What the hand takes hold of to open a black, curved cupboard door is this small pull, pale and geometric to suit an Art Deco table. The door's outer face has a radius of 137.5 mm. An M4 screw comes through it from inside, square to the face, and stands out 8.5 mm. Fingertips must get behind the pull, which sees 5 to 20 N in normal use, along the door's travel or straight outward. It is handled daily in a heated room. The run is 60 a year.

At 60 a year a mould would never pay, so the knob is machined from ivory-coloured acrylic, whose colour goes right through and can't wear off. The neck and thread are made on the lathe, the six facets on the mill, and the whole is polished.

The head is a hexagon 15 mm across flats and 13 mm thick, with a 2.5 mm bevel round its front. It stands on a neck 8 mm in diameter and 4.5 mm long, so fingertips find a 3.5 mm ledge behind the flats. The neck's end is flat. Across 8 mm the door curves away by only 0.06 mm, so it needs no shaping.

The M4 thread is 10 mm deep and takes all 8.5 mm of screw without bottoming, with the tapping drill 1.5 mm deeper. A 20 N sideways pull at mid-head, 11 mm from the door, bends the bored neck to 20 x 11 / 47 = 4.7 MPa, which acrylic carries easily.

CAD program (CadQuery, mm):

```python
"""Knob."""

import math

import cadquery as cq

KNOB_FLATS, KNOB_T, KNOB_BEVEL = 15, 13, 2.5
KNOB_NECK_D, KNOB_NECK_L = 8, 4.5
STEM_D = 4
TAP_DRILL, THREAD_DEPTH, TAP_DRILL_DEPTH = 3.3, 10, 11.5

result = (
    cq.Workplane("XY")
    .workplane(offset=KNOB_NECK_L)
    .polygon(6, KNOB_FLATS / math.cos(math.pi / 6))
    .extrude(KNOB_T)
    .faces(">Z")
    .chamfer(KNOB_BEVEL)
    .faces("<Z")
    .workplane()
    .circle(KNOB_NECK_D / 2)
    .extrude(KNOB_NECK_L)
    .faces("<Z")
    .workplane()
    .hole(STEM_D, THREAD_DEPTH)
    .faces("<Z")
    .workplane()
    .hole(TAP_DRILL, TAP_DRILL_DEPTH)
)
```
